Two small gearmotors move an X-ray imaging panel through toothed belts. Each needs a support that stands on a flat plate and lets the belt be tensioned.

Datum: the motor's shaft, along z. The plate's face is at x = 25.

- Motor: 42 mm in diameter, 12 mm shaft, M4 threads at y = ±16 in its face.
- The belt runs 34.5 mm from the motor's face, to a pulley 80 mm away. In one place it runs along y; in the other it leans 32.5° out of that line.
- The motor's own pulley has a 26 mm hub, which begins 17 mm from the motor's face, and 42 mm flanges, which begin at 25 mm.
- The motor must shift ±2 mm along y.
- Screws come through the plate from behind: M5 at y = ±17 and 6 mm in front of the motor's face, reaching up to 10 mm past the plate's.
- Motor torque is 3 N m on a pulley of 19 mm pitch radius.
- The panel moves with a rotating gantry.
- 200 a year.

A thick block does this more simply than a bent angle, since the plate's screws can go straight into its edge. The bracket is 50 × 48 mm, cut from 12 mm 6061 plate. Twelve millimetres is enough to take M5 threads in the edge.

The working belt pull is 3 N m / 19.1 mm = 157 N. With pretension the shaft sees perhaps 300 N, to be confirmed when the belt is set. It pulls 28.5 mm from the line of the two M5 screws, so it also twists the bracket's foot: 300 N × 28.5 mm / 34 mm = 251 N on each screw, and with 150 N of direct pull 293 N. At a friction of 0.15 each must clamp with 2.0 kN. An M5 screw of class 8.8 gives about 6 kN, so they hold.

The M4 holes are slots milled 4 mm longer than wide, along y. The shaft's hole is 17 mm: 12 for the shaft, 4 for the shift and 0.5 to spare at each side. Where the belt leans, the same slots still change its centre distance by about 1.7 mm either way, so one bracket serves both motors.

With M4 cap screws in the slots, the belt can't be tensioned: the pulley's flange covers them and leaves 9 mm over their heads, while the short leg of a common 3 mm key is 20 mm. So M4 × 20 hexagon screws on washers must hold the motor, and an open 7 mm spanner turns them from the side. They go in before the pulley. Washer and head stand 3.6 mm high, and the pulley's hub begins 5 mm above the bracket. The model still has cap screws here, from `RoundMotor.screws`; the bracket is the same for both.

The part in CadQuery (millimetres):

```python
"""Motor bracket."""

import cadquery as cq

PITCH = {3: 0.5, 4: 0.7, 5: 0.8, 6: 1, 8: 1.25, 10: 1.5, 12: 1.75, 16: 2, 20: 2.5}
CLEARANCE = {3: 3.4, 4: 4.5, 5: 5.5, 6: 6.6, 8: 9, 10: 11, 12: 13.5, 16: 17.5, 20: 22}

SLEDGE_THICK = 15
AXIS_HEIGHT = 25
SHAFT_D = 12
MOTOR_SCREW, MOTOR_PATTERN = 4, 32
MOTOR_BRACKET = (50, 48, 12)
BELT_TAKE_UP = 2
BRACKET_SCREW, BRACKET_SCREW_LENGTH = 5, 25


def make_motor_bracket():
    """The motor shifts in its slots, to tension the belt. Its screws must be hexagon ones on washers, which a spanner reaches under the pulley."""
    width, height, thick = MOTOR_BRACKET
    slot_d = CLEARANCE[MOTOR_SCREW]
    bracket = (
        cq.Workplane("XY")
        .moveTo(AXIS_HEIGHT - height / 2, 0)
        .rect(height, width)
        .moveTo(0, 0)
        .circle((SHAFT_D + 2 * BELT_TAKE_UP + 1) / 2)
        .pushPoints([(0, -MOTOR_PATTERN / 2), (0, MOTOR_PATTERN / 2)])
        .slot2D(2 * BELT_TAKE_UP + slot_d, slot_d, 90)
        .extrude(thick)
    )

    # Tapped holes: blind, two pitches past the tip
    depth = BRACKET_SCREW_LENGTH + 2 * PITCH[BRACKET_SCREW] - SLEDGE_THICK
    taps = (
        cq.Workplane("YZ", origin=(AXIS_HEIGHT, 0, thick / 2))
        .pushPoints([(-17, 0), (17, 0)])
        .circle(BRACKET_SCREW / 2)
        .extrude(-depth)
    )
    return bracket.cut(taps)


result = make_motor_bracket()
```
